A circuit breaker's mechanism sits between two steel side plates, 1.5 mm thick, with inner faces 25.4 mm apart. Three identical pins must join the plates and hold that distance. The plates have 3.1 mm holes, and 2.5 mm is free outside each.

The first pin is the pivot of a spring-loaded cradle, the second that of its latch. The third stops the cradle when it swings round after a trip. Cradle and latch are hardened, 2 mm thick, with 4.1 mm bores, and run at mid-span between sleeves of 4.2 mm bore.

The cradle's pivot is loaded most, when a short circuit throws the contacts open: 124 N from the main springs plus 147 N from the links, less 71 N taken by the latch, leaves 200 N.

The pivots are greased and must last 10,000 operations. The joint is never undone. Quantity: 300,000 a year.

The pin is a spacer, a bearing and a rivet in one. Its body is 4 mm in diameter and 25.4 mm long, so its shoulders set the distance between the plates. Each end steps down to 3 mm, passes through the plate and is riveted over to a head 4.5 mm wide and 0.6 mm high.

With 200 N at mid-span, the bending moment is at most 200 × 25.4/4 = 1,270 N mm. On a 4 mm round that is 1,270/6.28 = 202 N/mm², which the core of 16MnCr5 carries easily.

The body needs a hard skin, because hardened plates turn on it and strike it, but a hard end would crack in riveting. The ends are therefore masked while the body takes up carbon. The quench still brings them to about 40 HRC, because 16MnCr5 only 3 mm thick hardens right through, so they are annealed by induction before riveting. Cradle and latch run more than 11 mm from the shoulders, out of reach of that heat. Cold heading forms the steps without cutting, which suits 300,000 a year. In the 4.1 mm bores the body has 0.1 mm of play.

The part in CadQuery (millimetres):

```python
"""Frame pin."""

import cadquery as cq

SIDES = (-1, 1)
STEEL_T = 1.5
PIN_D = 4
NECK_D = 3
HEAD_SPREAD = 1.5
HEAD_H = 0.6
FRAME_Y = 12.7


def rod(point, d, length, y=0):
    """A cylinder along y through (x, z)."""
    x, z = point
    return (
        cq.Workplane("XZ", origin=(x, y, z))
        .circle(d / 2)
        .extrude(length / 2, both=True)
    )


half = FRAME_Y
neck = NECK_D
staked = True

pin = rod((0, 0), neck, 2 * (half + STEEL_T)).union(rod((0, 0), PIN_D, 2 * half))
for side in SIDES if staked else ():
    pin = pin.union(
        rod((0, 0), HEAD_SPREAD * neck, HEAD_H, side * (half + STEEL_T + HEAD_H / 2))
    )

result = pin
```
